This tube joins a delivery bicycle's bottom bracket to its seat lug and guides the seat post; 2,000 are needed a year. Measured along the tube from the bracket's axis, the bracket shell's socket (28.7 mm bore) runs from 21 to 44 mm, and the seat lug's socket (28.7 mm bore) from 508 mm to its floor at 528 mm. A sleeve of 28.75 mm bore is brazed round the tube from 216 to 276 mm, and a 25.4 mm seat post slides inside the tube down to 365 mm. At 244 mm the frame's top tube pushes almost square to it with about 700 N and turns it with 70 Nm, while the ends are held at 0 and 542 mm; it stands outdoors in the rain.

The sockets call for 28.6 mm outside, a stock size that leaves 0.1 mm for the braze, and their floors set a length of 507 mm.

The wall is my choice, and the post settles it. With 1.5 mm the bore is 25.6 mm, so the 25.4 mm post is guided below the lug too. A 1.2 mm wall would leave it 0.8 mm of play.

The sideways push bends the tube by 700 × 244 × 298 / 542 = 94 Nm, and the joint's 70 Nm adds at most 70 × 298 / 542 = 38 Nm. The section modulus is 822 mm³, so 132 Nm gives 161 MPa against 355 MPa for S355, without counting the sleeve's help.

It is sawn square from stock tube and needs no other machining. Paint goes on after brazing.

The model, in CadQuery:

```python
"""Seat tube."""

import cadquery as cq

SHELL_D = 42
TUBE_D = 28.6
SEAT_WALL = 1.5
SEAT_TUBE_TOP = 528

outer = TUBE_D
bore = TUBE_D - 2 * SEAT_WALL
start = SHELL_D / 2
end = SEAT_TUBE_TOP

result = (
    cq.Workplane("XY", origin=(0, 0, start))
    .circle(outer / 2)
    .circle(bore / 2)
    .extrude(end - start)
)
```
